On our tracked dredging robot the front idler of each track slides along its beam for tensioning. At each end of its axle a 40 x 27.4 mm shoe runs in a slot, 80 mm long and 28 mm high, through the beam's 6 mm leg. The legs are free at that end and could spread off the shoes. We need the piece that stops them.

Take the axle's axis and the leg's outer face as datum. The shoe's outer face stands 1 mm proud of the leg. An M12 hexagon screw on the axis, 18 mm across flats, clamps your piece against the shoe. The leg's edges lie 31 mm above and about 40 mm below the axis. Skid turns push sideways with up to 2 kN. It works in silt and water, and moves with the idler. We need 240 a year.

A plain ring does this. At 46 mm across it laps the leg by 9 mm above and below the 28 mm slot, and stays inside the leg's edges. Because the shoe stands 1 mm proud, the clamped ring leaves the leg 1 mm of play and the idler can still slide.

Thickness comes from the side push. If the leg bears only at the rim, each half takes 1 kN, 14 mm out from the edge of the screw's head. The section there is 42 mm wide, so 5 mm of thickness gives 14,000 / 176 = 80 MPa, well under the yield of 304. The bore is 13.5 mm, the normal clearance for M12.

I laser-cut it from stainless sheet, since paint would soon rub off a face that slides on the beam. It has no front or back, so it can't be fitted wrongly.

CAD program (build123d, mm):

```python
"""Shoe retainer. Its axis is the axle's; z = 0 is the face that lies on the shoe, 1 mm out from the leg's outer face, and z points outward."""

from build123d import *

CLEAR = {3: 3.4, 4: 4.5, 5: 5.5, 6: 6.6, 8: 9, 10: 11, 12: 13.5, 16: 17.5, 20: 22}  # ISO 273 medium
RETAINER_D = 46
RETAINER_T = 5
UP, DOWN = (Align.CENTER, Align.CENTER, Align.MIN), (Align.CENTER, Align.CENTER, Align.MAX)


def bore(places, d, depth):
    """Plain holes down from the places, in the piece being built."""
    with Locations(*places):
        Cylinder(d / 2, depth, align=DOWN, mode=Mode.SUBTRACT)


d = RETAINER_D
wall = (RETAINER_D - CLEAR[12]) / 2
length = RETAINER_T

with BuildPart() as tube:
    Cylinder(d / 2, length, align=UP)
    bore([Pos(0, 0, length)], d - 2 * wall, length)

result = tube.part
```
